A lift in a bench instrument pushes up against a deck with 300 N, and this horizontal bed passes the reaction to four posts and also carries a swing arm's drive; 500 a year. From the lift screw's axis (x, y in mm), its top takes posts with 10 mm spigots, 5 mm long, at (±94; -145, 185), guide rods with the same spigots at (88, -104) and (-88, 104), all held by M6 screws from below, a 12 x 28 x 8 bearing at (80, 140) and a sensor bracket's M4 screws (-88; -69, -51); below are a NEMA 23 lift motor with M4 threads at (0, 0), a NEMA 17 motor at (40, 140) geared to the arm's shaft, an M8 detent at (80, 116) and legs with M6 screws (-70, 55; -120, 183). A 6 mm pin, 21 mm from the bearing's axis, swings from 126 to 234 degrees, anticlockwise from x, and must be stopped at 234 against 1,200 N·mm; there is room from x -160 to 120 and y -195 to 255.

Everything that must line up, lift, rods, posts and gears, starts from this one plate. I mill all its seats in one set-up from 10 mm 6061-T6, so the 40 mm between the bearing and its motor, which sets the gears' mesh, does not depend on a second clamping.

The plate is 212 x 354 mm. Between the posts the lift bends it with 300 x 145 x 185 / 330 = 24,400 N·mm. Beside the lift motor's bore 174 mm of width remains, which gives 24,400 / (174 x 10² / 6) = 8.4 MPa.

The spigot seats are 6 mm deep for 5 mm spigots, so the posts and rods rest on their shoulders. The bearing's seat is 8 mm deep and ends on a 2 mm thick ledge that carries the shaft.

The pin runs in a curved slot 7 mm wide, whose end is the stop. It takes 1,200 / 21 = 57 N there. At the other end the slot leaves the pin 0.5 mm free.

CAD program (CadQuery, mm):

```python
"""Bed."""

from math import cos, degrees, radians, sin
import cadquery as cq

TRAY_AT = (140, -80)
SWING = 108
PIVOT = (-TRAY_AT[1], TRAY_AT[0])
SLAB = 10
SPIGOT_SEAT = (10, 6)
LEGS = [(x, y) for x in (-70, 55) for y in (-120, 183)]
POSTS = [(x, y) for x in (-94, 94) for y in (-145, 185)]
RODS = [(88, -104), (-88, 104)]
ACTUATOR_PITCH = 47.14
ACTUATOR_PILOT = 38.1
SENSOR_X = -104
SENSOR_Y = -60
SENSOR_FOOT = [(SENSOR_X + 16, SENSOR_Y + y) for y in (-9, 9)]
MODULE = 1
PINION_TEETH = 20
GEAR_TEETH = 60
SWING_MOTOR = (PIVOT[0] - MODULE * (PINION_TEETH + GEAR_TEETH) / 2, PIVOT[1])
MOTOR_PITCH = 31
MOTOR_PILOT = 22
STOP_R = 21
STOP_D = 6
BEARING = (12, 28, 8)
SHAFT_HOLE = 20
PILOT_SEAT = MOTOR_PILOT + 0.1
BEARING_SEAT = BEARING[1] + 0.02
DETENT_R = 24
CLEAR = {3: 3.4, 4: 4.5, 5: 5.5, 6: 6.6}


def square(pitch, x=0, y=0):
    return [(x + a * pitch / 2, y + b * pitch / 2) for a in (-1, 1) for b in (-1, 1)]


def around_pivot(r, angle):
    return (PIVOT[0] + r * cos(radians(angle)), PIVOT[1] + r * sin(radians(angle)))


DETENT = (PIVOT[0], PIVOT[1] - DETENT_R)


def slab():
    return (
        cq.Workplane("XY")
        .center(0, (POSTS[0][1] + POSTS[1][1]) / 2)
        .rect(2 * POSTS[2][0] + 24, POSTS[1][1] - POSTS[0][1] + 24)
        .extrude(SLAB)
        .edges("|Z")
        .fillet(6)
    )


bed = slab().faces(">Z").workplane(origin=(0, 0, SLAB)).tag("top")
for points, d in ((LEGS, CLEAR[6]), ([(0, 0)], ACTUATOR_PILOT + 0.1), ([SWING_MOTOR], PILOT_SEAT), (SENSOR_FOOT, 4), ([DETENT], 8),
                  (square(ACTUATOR_PITCH), CLEAR[4]), (square(MOTOR_PITCH, *SWING_MOTOR), CLEAR[3])):
    bed = bed.workplaneFromTagged("top").pushPoints(points).hole(d)
bed = (
    bed.workplaneFromTagged("top")
    .pushPoints([PIVOT])
    .cboreHole(SHAFT_HOLE, BEARING_SEAT, BEARING[2])
    .workplaneFromTagged("top")
    .pushPoints(RODS + POSTS)
    .cboreHole(CLEAR[6], *SPIGOT_SEAT)
)

# the stop pin meets this slot's end when the tray is out
play = degrees(0.5 / STOP_R)
start, end = 180 - SWING / 2, 180 + SWING / 2 - play
inner, outer = STOP_R - (STOP_D + 1) / 2, STOP_R + (STOP_D + 1) / 2
stop_slot = (
    cq.Workplane("XY")
    .moveTo(*around_pivot(inner, start))
    .threePointArc(around_pivot(inner, (start + end) / 2), around_pivot(inner, end))
    .tangentArcPoint(around_pivot(outer, end), relative=False)
    .threePointArc(around_pivot(outer, (start + end) / 2), around_pivot(outer, start))
    .tangentArcPoint(around_pivot(inner, start), relative=False)
    .close()
    .extrude(SLAB)
)

result = bed.cut(stop_slot)
```
